- This part plugs a toy robot's leg into its pelvis and carries the magnet that holds it there.
- Datum: the hip axis, at the plane where the plug meets the leg's pivot.
- Pelvis socket: six lobes, 18.2 mm across the tips and 14.0 mm across the roots at its mouth, 5.6 mm deep. A like magnet lies behind its 1.1 mm floor.
- Magnet: 10 mm diameter, 4 mm thick. The pair must pull with about 11 N.
- Pivot: a flat ABS face with a weld ridge between radii 5.6 and 6.2 mm, and six 1.5 mm pegs, 2 mm long, at radius 7.2 mm, one in line with each lobe. A boss on it reaches 0.2 mm past the datum plane.
- Load: 0.28 Nm of twist from the hip's click, and daily plugging.
- The magnet must never come free, even under a 90 N pull.
- 200,000 a year.

The magnet has to be close to its partner and impossible to reach. The plug is therefore a cup that opens only toward the pivot, which is welded over it. Its closed end is a 1.1 mm skin: thicker would cost pull.

The outside follows the socket: six lobes, 17.9 mm across the tips, 5.5 mm long, with a 0.5 mm bevel to lead it in. The lobes take the twist, at about 0.28 Nm / 8 mm / 6 = 6 N each, so the magnet only has to pull.

The pocket is 10.2 mm wide and 4.4 mm deep. With the pivot's boss 0.2 mm inside, the 4 mm magnet keeps 0.2 mm of room and isn't pressed during welding. Six 1.6 mm holes, 2.5 mm deep, take the pegs and line the lobes up. They start at radius 6.4 mm, just clear of the weld.

ABS welds well to the ABS pivot. Pocket and holes open the same way, so the injection mould needs no side cores.

The part in CadQuery (millimetres):

```python
"""Hip plug."""

import math
import cadquery as cq

DRAFT = 1.0
MAGNET_D = 10
SKIN = 1.1
PLUG_H = 5.5
POCKET_D = MAGNET_D + 0.2
LOBE_TIP, LOBE_ROOT, LOBES = 10.4, 6.6, 6
DOWEL_R, DOWEL_D, DOWEL_L = 7.2, 1.5, 2  # a dowel in each lobe clocks the hip's pivot on its plug


def turn(u, angle):
    return u * math.cos(math.radians(angle)), u * math.sin(math.radians(angle))


def lobes():
    """The lobed outline, with its corners rounded."""
    spots = [cq.Vector(*turn(LOBE_ROOT if k % 2 else LOBE_TIP, 180 * k / LOBES)) for k in range(2 * LOBES)]
    outline = cq.Workplane("YZ")
    for k, here in enumerate(spots):
        radius = 2.2 if k % 2 else 2
        a = (spots[k - 1] - here).normalized()
        b = (spots[(k + 1) % len(spots)] - here).normalized()
        half = a.getAngle(b) / 2
        reach, crown = radius / math.tan(half), radius / math.sin(half) - radius
        first, middle, last = here + a * reach, here + (a + b).normalized() * crown, here + b * reach
        outline = outline.lineTo(first.x, first.y) if k else outline.moveTo(first.x, first.y)
        outline = outline.threePointArc((middle.x, middle.y), (last.x, last.y))
    return outline.close()


def peg(at, d, start, end, draft=0.5):
    """A round pin of diameter d at start, narrowing by draft."""
    height = abs(end - start)
    tip = d / 2 - height * math.tan(math.radians(draft))
    return cq.Workplane(obj=cq.Solid.makeCone(d / 2, tip, height, cq.Vector(start, *at), cq.Vector(end - start, 0, 0)))


def dowel_spots():
    return [turn(DOWEL_R, 360 * k / LOBES) for k in range(LOBES)]


plug = lobes().extrude(-PLUG_H, taper=DRAFT).faces("<X").edges().chamfer(0.5)
plug = plug.cut(peg((0, 0), POCKET_D, SKIN - PLUG_H, 0.1, -0.5))
for at in dowel_spots():
    plug = plug.cut(peg(at, DOWEL_D + 0.1, 0, -DOWEL_L - 0.5))

result = plug
```
